- Closes the magnetic circuit behind the magnets of a small outrunner motor and holds them against centrifugal force.
- Datum: motor axis, heights from the arm's top face.
- Magnets: fourteen, 1.1 mm thick and 7 mm long, from 4.7 to 11.7, on an outside diameter of 25.56 mm, with alternating poles; grade N52H, 0.26 g each.
- Stator inside the magnets: 23 mm across, with an air gap of 0.2 mm.
- Rotor cap: spigot of 25.63 mm diameter enters from above; its rim, 28.2 mm across, sits at 13.3.
- Below: motor wires leave along the arm, up to a height of about 3.
- Speed up to 37,000 rpm; torque 0.15 N m.
- Outdoors, in damp grass.
- Make 6,000 a year.

The ring has to carry flux, so it must be a soft magnetic steel. S235 does this at low cost, and tube of that steel leaves little to cut away. Each ring is turned and bored in one chucking, so bore and outside are concentric, then parted off. It is coated outside and on its lower end against rust. In the bore, the steel left bare below the magnets and between them gets a thin coat of epoxy once they are bonded, kept off their inner faces, which run 0.2 mm from the stator.

The bore is 25.6 mm: 0.04 mm of play for bonding the magnets, and 0.03 mm tight on the cap's spigot. The outside is 28.2 mm, flush with the cap's rim. That leaves a wall of 1.3 mm, where I estimate 1.6 T, below saturation; this is still to be tested.

The ring is 10 mm long, from 3.3 to 13.3. It clears the wires, covers the magnets with 1.4 mm to spare below, and reaches the cap's rim. At 37,000 rpm its own mass and the magnets stress it to about 30 MPa, which is low for this steel. A 0.15 mm chamfer eases the top edges.

The model, in FreeCAD:

```python
"""Flux ring."""

import FreeCAD as App
import Part
from FreeCAD import Vector

STATOR_D = 23
AIR_GAP = 0.2
MAGNET_T = 1.1
BELL_D, RING_Z, RING_TOP, RING_EDGE = 28.2, 3.3, 13.3, 0.15
RING_BORE = STATOR_D + 2 * (AIR_GAP + MAGNET_T)

ring = Part.makeCylinder(BELL_D / 2, RING_TOP - RING_Z, Vector(0, 0, RING_Z))
ring = ring.cut(Part.makeCylinder(RING_BORE / 2, RING_TOP))
top_edges = [e for e in ring.Edges if abs(e.CenterOfMass.z - RING_TOP) < 1e-4]
ring = ring.makeChamfer(RING_EDGE, top_edges)

result = ring
Part.show(result)
```
